A pump draws 52 L/min from a demolition machine's oil tank through this piece, which passes the tank's 3 mm steel front wall 200 mm above the floor. Inside, it carries a suction strainer with an M32 x 1.5 thread; the strainer extends 50 mm below the pipe's end and should hang upright about 20 mm off the floor. Outside, a hose of 44 mm outside diameter is pushed on and clamped, and must leave rising at 30° to the horizontal. Air must not get in at the wall, vibration is constant, and the yearly need is 250.

A single bent tube does the work of a fitting, an elbow and a dip pipe, and a single weld seals it at the wall. I use steel tube of 32 mm outside and 3 mm wall. The M32 x 1.5 thread can then be cut straight on its end and still leave about 2 mm of wall.

The 26 mm bore has 531 mm2, so 52 L/min flows at 1.6 m/s. That is brisk for a suction line, but the pipe is only about 220 mm long.

From the strainer the tube rises 64 mm, then bends through 60° on a 64 mm radius, twice its diameter, and runs on for 90 mm. That puts the lower end 129 mm below the wall crossing, with the strainer about 20 mm off the floor. The last 70 mm stand outside for hose and clamp. The thread is cut before bending, while the tube is straight.

The model, in FreeCAD:

```python
"""Suction stub. A dip pipe, welded into the tank's front, with a thread for the strainer."""

import math

import FreeCAD as App
import Part
from FreeCAD import Vector

SUCTION_D = 32
SUCTION_WALL = 3
DIP_PIPE = (64, 64, 60, 90)


def swept(d, bore, upright, radius, angle, onward):
    """A tube that rises on z and bends toward +x."""
    ring = Part.makeFace(
        [Part.Wire(Part.makeCircle(d / 2)), Part.Wire(Part.makeCircle(bore / 2))],
        "Part::FaceMakerBullseye",
    )
    centre = Vector(radius, 0, upright)
    axis = Vector(0, 1, 0)
    a = math.radians(angle)

    riser = ring.extrude(Vector(0, 0, upright))
    bend_start = ring.translated(Vector(0, 0, upright))
    bend = bend_start.revolve(centre, axis, angle)
    bend_end = bend_start.rotated(centre, axis, angle)
    outlet = bend_end.extrude(Vector(onward * math.sin(a), 0, onward * math.cos(a)))
    return riser.multiFuse([bend, outlet]).removeSplitter()


result = swept(SUCTION_D, SUCTION_D - 2 * SUCTION_WALL, *DIP_PIPE)
Part.show(result)
```
